This wheel takes up to 7.1 N·m from a small pinion and passes it to the larger pinion on which it is mounted, in a greased servo gearbox. The driving pinion has 12 teeth, module 0.5, 25°, shift +0.45, and stands 15 mm away. Measured up from the mounting shoulder, its teeth reach from −0.3 to 4.1 mm and the chamber roof is at 4.4 mm. The mounting pinion has 13 teeth of module 0.7, 25°, shift +0.5, turned down to 9.7 mm across; for the 1.2 mm next to the shoulder they are ground to 10.32 mm. A 10 mm shaft collar 17.5 mm away leaves a radius of 12.5 mm. The maker needs 1,200 a year.

Centre distance and module give 60 teeth in the pair, so the wheel has 48, with shift −0.45. It measures 24.55 mm over the tips and passes the shaft collar by 0.2 mm. The face is 4.1 mm wide, the full height that the driving teeth offer above the shoulder.

It is 16MnCr5, turned, broached, hobbed and case-hardened. Two features share the mounting. A hole with 13 teeth carries the torque: 7,100 / 4.5 = 1,580 N on about 22 mm² of flank is 72 MPa. A 10.3 mm counterbore, 1.5 mm deep, centres the wheel on the ground tips. Hardening moves the broached teeth, so they have 0.05 mm of play for retaining compound, and only the counterbore is ground.

The part in CadQuery (millimetres):

```python
"""Third wheel, drawn upside down: the face with the counterbore, on z = 4.1, lies on the mounting shoulder."""

import math
import cadquery as cq


class Gear:
    def __init__(self, module, teeth, shift, angle=20, addendum=1):
        self.module = module
        self.teeth = teeth
        self.shift = shift
        self.angle = angle
        self.addendum = addendum


WHEEL_3 = Gear(0.5, 48, -0.45, 25)
PINION_3 = Gear(0.7, 13, 0.5, 25, 0.9)
BACKLASH = 0.02  # taken off every tooth
FACE_3 = 4.1
STUB_3 = (9.8, 8.4)
PILOT_3 = (10.3, 1.5)
FLANK_PLAY = 0.05
PILOT_LEAD = 0.1
GEAR_BREAK = 0.15


def tip_radius(gear):
    return gear.module * (gear.teeth / 2 + gear.shift + gear.addendum)


def root_radius(gear):
    return gear.module * (gear.teeth / 2 + gear.shift - 1.25)


def gear_outline(gear, thinned=BACKLASH):
    """Involute teeth with round roots; the first tooth points along +X."""
    module, teeth, shift, alpha = gear.module, gear.teeth, gear.shift, math.radians(gear.angle)
    base, tip, root = module * teeth / 2 * math.cos(alpha), tip_radius(gear), root_radius(gear)
    foot = max(base, root + 0.22 * module)
    thickness = module * (math.pi / 2 + 2 * shift * math.tan(alpha)) - thinned

    def flank(radius):
        roll = math.acos(base / radius)
        return math.degrees(thickness / (module * teeth) + math.tan(alpha) - alpha - math.tan(roll) + roll)

    def at(radius, turn):
        return radius * math.cos(math.radians(turn)), radius * math.sin(math.radians(turn))

    radii, pitch = [foot + (tip - foot) * k / 4 for k in range(5)], 360 / teeth
    outline = cq.Workplane("XY")
    for turn in (k * pitch for k in range(teeth)):
        outline = (
            outline.spline([at(r, turn - flank(r)) for r in radii])
            .threePointArc(at(tip, turn), at(tip, turn + flank(tip)))
            .spline([at(r, turn + flank(r)) for r in reversed(radii)])
            .threePointArc(at(root, turn + pitch / 2), at(foot, turn + pitch - flank(foot)))
        )
    return outline.close()


def toothed_hole(pinion, stub, length):
    """The hole of a wheel, which takes the shortened teeth of its pinion."""
    teeth = gear_outline(pinion, thinned=BACKLASH - FLANK_PLAY).extrude(length)
    return teeth.intersect(cq.Workplane("XY").circle(stub[0] / 2).extrude(length))


tip, bore, pilot = tip_radius(WHEEL_3), STUB_3[1] / 2, PILOT_3[0] / 2

# Half section with the bore and the counterbore; its outer bevels run on past the tips of the teeth
blank = (
    cq.Workplane("XZ")
    .polyline([
        (bore + GEAR_BREAK, 0),
        (tip - GEAR_BREAK, 0),
        (tip + GEAR_BREAK, 2 * GEAR_BREAK),
        (tip + GEAR_BREAK, FACE_3 - 2 * GEAR_BREAK),
        (tip - GEAR_BREAK, FACE_3),
        (pilot + PILOT_LEAD, FACE_3),
        (pilot, FACE_3 - PILOT_LEAD),
        (pilot, FACE_3 - PILOT_3[1]),
        (bore, FACE_3 - PILOT_3[1]),
        (bore, GEAR_BREAK),
    ])
    .close()
    .revolve(360, (0, 0), (0, 1))
)

wheel = (
    gear_outline(WHEEL_3)
    .extrude(FACE_3)
    .intersect(blank)
    .cut(toothed_hole(PINION_3, STUB_3, FACE_3))
)

result = wheel
```
